The small video camera of a racing quadcopter sits in a hood that is open at the rear, and this part closes it. Take the lens axis as centre and the hood's rim as zero. The rim is 26 × 25 mm outside and 23 × 22 mm inside. A sensor board, 22 × 21 × 1 mm, must sit with its rear face 2 mm inside the rim. Hood and board have holes for 1.7 mm screws at (±9.2, ±8.7) mm. A cable socket, 5 × 2.9 mm, centred at (-6.2, -4.2), reaches 4.25 mm back from the board and must stay open to its plug. Dust and knocks are normal, but the hood takes the mounting loads. Plan for 3,000 a year.

The back locates the board and keeps dirt out, and carries almost no load. ABS is enough, and it moulds easily in thin walls. With posts, a lip and an opening that all draw in one direction, a simple two-part mould makes it without slides.

The plate is 1.2 mm thick and follows the hood's outline. Four posts, 3.6 mm in diameter and 2 mm high, set the board's position; the screws pass through them in 1.9 mm holes, so tightening clamps the board between post and hood. A lip 1 mm high and 1 mm thick enters the hood with 0.15 mm of play at its corners, centring the back and covering the joint from inside. The socket opening is 5.6 × 3.5 mm, 0.3 mm clear all round, and the socket stands about 1 mm out of it.

The part in CadQuery (millimetres):

```python
"""Camera back. z runs along the lens axis, toward the lens; the hood's rim lies at z = -6.3, not at zero."""

import cadquery as cq

ROTORS = [(1, 1, -1, -8), (-1, 1, 1, 35), (1, -1, 1, 63), (-1, -1, -1, -69)]  # side in x, side in y, hand (1 anticlockwise), angle
SH_HIGH = 2.9
HOOD = [(-6.3, 26, 25, 0.15, 2.4), (0.5, 25.7, 24.7, 0.15, 2.4), (2.6, 24.9, 23.9, 0.4, 1.4), (5.6, 22.7, 21.9, 0.8, 0.7),
        (8.6, 19.6, 19.2, 1.3, 0.5), (12.5, 14.8, 14.8, 1.9, 0.5)]  # z, width, height, bulge of the sides, corner radius
HOOD_ROOM = [(-6.3, 23, 22, 0.15, 1.2), (0.1, 22.7, 21.7, 0.15, 1.2), (2.2, 21.9, 20.9, 0.35, 1.2), (5, 19.8, 19, 0.8, 1.1),
             (7.8, 16.9, 16.5, 1.3, 1), (10.8, 13.4, 13.4, 1.7, 0.8)]
HOOD_RIM = HOOD[0][0]
CASE_SCREW_X = 9.2
CASE_SCREW_Y = 8.7
CASE_BOSS = 3.8
CASE_CLEAR = 1.9
BACK_T, BACK_POST, BACK_LIP, BACK_PLAY = 1.2, 2, 1, 0.15
CAMERA_SOCKET = (-6.2, -4.2)
QUARTERS = [(a, b) for a, b, _, _ in ROTORS]
CASE_SCREWS = [(a * CASE_SCREW_X, b * CASE_SCREW_Y) for a, b in QUARTERS]


def cushion(z, width, height, bulge, radius, depth):
    """A slab with the section of the hood: four bulged sides and rounded corners."""
    x, y = width / 2 - bulge, height / 2 - bulge
    return (
        cq.Workplane("XY", origin=(0, 0, z))
        .moveTo(x, -y)
        .threePointArc((width / 2, 0), (x, y))
        .threePointArc((0, height / 2), (-x, y))
        .threePointArc((-width / 2, 0), (-x, -y))
        .threePointArc((0, -height / 2), (x, -y))
        .close()
        .extrude(depth)
        .edges("|Z")
        .fillet(radius)
    )


def rounded(width, height, radius, depth, center=(0, 0)):
    """A block on the hood's rim with rounded upright edges."""
    return (
        cq.Workplane("XY", origin=(*center, HOOD_RIM))
        .rect(width, height)
        .extrude(depth)
        .edges("|Z")
        .fillet(radius)
    )


_, width, height, bulge, radius = HOOD[0]
lip_w, lip_h = (size - 2 * (BACK_PLAY + bulge) for size in HOOD_ROOM[0][1:3])

lip = rounded(lip_w, lip_h, CASE_BOSS / 2, BACK_LIP).cut(
    rounded(lip_w - 2 * BACK_LIP, lip_h - 2 * BACK_LIP, 1, BACK_LIP)
)
posts = (
    cq.Workplane("XY", origin=(0, 0, HOOD_RIM))
    .pushPoints(CASE_SCREWS)
    .circle(CASE_BOSS / 2 - 0.1)
    .extrude(BACK_POST)
)
screw_holes = (
    cq.Workplane("XY", origin=(0, 0, HOOD_RIM))
    .pushPoints(CASE_SCREWS)
    .circle(CASE_CLEAR / 2)
    .extrude(BACK_POST + BACK_T, both=True)
)
socket = rounded(5.6, SH_HIGH + 0.6, 0.4, -BACK_T, CAMERA_SOCKET)

back = (
    cushion(HOOD_RIM, width, height, bulge, radius, -BACK_T)
    .union(lip)
    .union(posts)
    .cut(screw_holes)
    .cut(socket)
)

result = back
```
